Job: carry 0.17 N m from the last pinion of a micro servo to its control arm, and turn the position sensor. Heights are from the mounting face.

- Pinion: 9 teeth, module 0.3, shift +0.4, teeth 0.039 mm thick over nominal; 6.0 mm away, Z = 4.55 to 7.65. Backlash 0.04 mm.
- Upper bush: bore 4.8 mm, Z = 8.5 to 10.7; must also stop an upward pull.
- A free-running gear, bore 1.4 mm, Z = 2.2 to 4.95, with a 0.15 mm chamfer at its upper mouth, needs this part as its axle.
- Lower bush: bore 1.25 mm, Z = -1.8 to 2.15.
- Sensor: D hole 1.25 mm, 1.015 mm across the flat, Z = -2.3 to -5.0; at neutral the flat is on the pinion's side; no play allowed.
- Arm: 40-tooth socket, module 0.11, from Z = 12.9 to the shaft's end at 15; M2 screw entering 3.2 mm.
- Stop lugs: on the pinion's side, faces 0.5 mm beyond the axis, 3.3 to 5.0 mm out, above Z = 7.6; they must act 90° either side of neutral.

The arm pulls sideways with 23.6 N at Z = 16.1. Fitting it pushes with 40 N. 50,000 a year.

Everything here shares one axis, so gear, shaft, stem and spline are one piece. Metal injection moulding in stainless 420 forms the 31 teeth, the fine spline and the stop rib together. The M2 thread and shoulder are cut soft. After hardening, journal, stem and flat are ground in one holding.

The journal is 4.78 mm. The stem is 1.38 mm where the free gear runs and 1.23 mm in the lower bush, so each fit has 0.02 mm of play. The 5.6 mm shoulder meets the upper bush on a pull. At its end the stem measures 1.045 mm from flat to back, 0.03 mm over the D hole, and so turns the sensor without play.

The stop rib is 1.0 mm wide and 0.9 mm high. A groove under the 2.4 mm gear leaves a 1.0 mm web, for even sintering. The stem's root is the most stressed place, by estimate 950 MPa at stall, and gets a 0.15 mm radius.

The model, in CadQuery:

```python
"""Output gear. Stem, gear, stop, journal and spline in one piece, with a bush on each side of the gear; z = 0 is the gear's underside."""

import math
import cadquery as cq

SHAFT_TOP = 15.0


class Gear:
    def __init__(self, module, teeth, shift, thicker=0.0):
        self.module = module
        self.teeth = teeth
        self.shift = shift
        self.thicker = thicker  # added to each tooth at the pitch circle

    @property
    def tip_d(self):
        return self.module * (self.teeth + 2 + 2 * self.shift)

    @property
    def root_d(self):
        return self.module * (self.teeth - 2.5 + 2 * self.shift)


def stage(module, pinion_teeth, wheel_teeth, stout):
    """Pinion and wheel. The pinion's teeth are stout modules thicker, which widens their tips; the wheel's give that up, and the backlash."""
    return Gear(module, pinion_teeth, SHIFT, stout * module), Gear(module, wheel_teeth, -SHIFT, -stout * module - BACKLASH)


PRESSURE_ANGLE, SHIFT, BACKLASH = 20, 0.4, 0.04
STOUT, ROOT_ROUND = 0.13, 0.5  # in modules
_, OUTPUT_GEAR = stage(0.3, 9, 31, STOUT)
OUTPUT_FACE = 2.4
OUTPUT_Z = 5.0
END_PLAY = 0.1
RUNNING = 0.02
EDGE = 0.1
SPLINE, SPLINE_L, SPLINE_CHAMFER = Gear(0.11, 40, 0), 2.2, 0.2
BUSH_BORE, SECOND_BORE, DECK_BUSH_BORE, LEAD_IN = 4.8, 1.4, 1.25, 0.3
JOURNAL_D, STEM_D, STEM_END_D = BUSH_BORE - RUNNING, SECOND_BORE - RUNNING, DECK_BUSH_BORE - RUNNING
STEM_END, STEM_TAPER, STEM_FLAT_TOP, STEM_ROOT_R = -4.6, (2.35, 2.55), -1.9, 0.15
HORN_THREAD_D, HORN_THREAD_PITCH = 2.0, 0.4
HORN_THREAD_L, TAP_DRILL_DEPTH = 4.2, 5.2
BUSH_Z = 8.5
SHOULDER_D, SHOULDER_TOP = 5.6, BUSH_Z - END_PLAY
STOP_W, STOP_R, STOP_H = 1.0, 4.75, 0.9
WEB_RING, WEB_DEPTH = (2.8, 6.8), 1.4
POT_FLAT = 0.39
POT_GRIP = 0.03
STEM_FLAT = POT_FLAT + RUNNING / 2 + POT_GRIP  # from its ground flat to its round back, the stem is tight in the D hole


def polar(r, angle):
    return r * math.cos(angle), r * math.sin(angle)


def gear_outline(gear, z=0):
    """Involute teeth, the first of them on +X. The wheels' gaps end in a full round."""
    alpha = math.radians(PRESSURE_ANGLE)
    base, root, tip = gear.module * gear.teeth / 2 * math.cos(alpha), gear.root_d / 2, gear.tip_d / 2
    involute = lambda a: math.tan(a) - a
    thickness = gear.module * (math.pi / 2 + 2 * gear.shift * math.tan(alpha)) + gear.thicker
    half = lambda r: thickness / (gear.module * gear.teeth) + involute(alpha) - involute(math.acos(min(base / r, 1)))
    wheel, pitch = gear.shift < 0, 2 * math.pi / gear.teeth
    foot = max(base, root + ROOT_ROUND * gear.module if wheel else root)
    gap = foot if wheel else root
    middle = (foot + tip) / 2
    outline = cq.Workplane("XY", origin=(0, 0, z)).moveTo(*polar(gap, -half(gap)))
    for tooth in range(gear.teeth):
        turn = tooth * pitch
        if gap < foot:
            outline = outline.lineTo(*polar(foot, turn - half(foot)))
        outline = (
            outline.threePointArc(polar(middle, turn - half(middle)), polar(tip, turn - half(tip)))
            .threePointArc(polar(tip, turn), polar(tip, turn + half(tip)))
            .threePointArc(polar(middle, turn + half(middle)), polar(foot, turn + half(foot)))
        )
        if gap < foot:
            outline = outline.lineTo(*polar(gap, turn + half(gap)))
        outline = outline.threePointArc(polar(root, turn + pitch / 2), polar(gap, turn + pitch - half(gap)))
    return outline.close()


def section(points):
    """Half a section through the Z axis, from (diameter, z) corners."""
    return cq.Workplane("XZ").polyline([(d / 2, z) for d, z in points]).close()


top, shoulder, stem_end = SHAFT_TOP - OUTPUT_Z, SHOULDER_TOP - OUTPUT_Z, STEM_END - OUTPUT_Z
neck, (taper_end, taper_start) = top - SPLINE_L, (z - OUTPUT_Z for z in STEM_TAPER)
shaft = (
    gear_outline(SPLINE, neck).extrude(SPLINE_L)
    .cut(section([(SPLINE.tip_d - SPLINE_CHAMFER * 2, top), (SPLINE.tip_d + SPLINE_CHAMFER * 2, top - 2 * SPLINE_CHAMFER), (SHOULDER_D, top)]).revolve())
    .union(section([(0, OUTPUT_FACE), (SHOULDER_D, OUTPUT_FACE), (SHOULDER_D, shoulder), (JOURNAL_D, shoulder), (JOURNAL_D, neck), (0, neck)]).revolve())
    .union(gear_outline(OUTPUT_GEAR).extrude(OUTPUT_FACE))
)

# Stop, and the groove that leaves an even web
stop = cq.Workplane("XY", origin=(-STOP_R, 0, OUTPUT_FACE)).box(STOP_R, STOP_W, STOP_H, centered=(False, True, False))
groove = section([(WEB_RING[0], 0), (WEB_RING[1], 0), (WEB_RING[1] - LEAD_IN, WEB_DEPTH), (WEB_RING[0] + LEAD_IN, WEB_DEPTH)]).revolve()
shaft = shaft.union(stop).cut(groove)

# Thread for the horn screw
tap_drill = HORN_THREAD_D - HORN_THREAD_PITCH
thread_end, drill_end = top - HORN_THREAD_L, top - TAP_DRILL_DEPTH
shaft = shaft.cut(
    section([(0, top), (HORN_THREAD_D + 2 * EDGE, top), (HORN_THREAD_D, top - EDGE), (HORN_THREAD_D, thread_end), (tap_drill, thread_end), (tap_drill, drill_end), (0, drill_end - 0.18 * tap_drill)]).revolve()
)

# Stem: axle of the second gear, then the lower journal; its flat end only turns the potentiometer
stem = section([(0, 0), (STEM_D, 0), (STEM_D, taper_start), (STEM_END_D, taper_end), (STEM_END_D, stem_end + LEAD_IN), (STEM_END_D - 2 * LEAD_IN, stem_end), (0, stem_end)]).revolve()
flat = cq.Workplane("XY", origin=(STEM_FLAT, 0, stem_end)).box(STEM_D, STEM_D, STEM_FLAT_TOP - STEM_END, centered=(False, True, False))
shaft = (
    shaft.union(stem)
    .edges(cq.selectors.BoxSelector((-STEM_D, -STEM_D, -EDGE), (STEM_D, STEM_D, EDGE), boundingbox=True))
    .fillet(STEM_ROOT_R)
    .cut(flat)
)

result = shaft
```
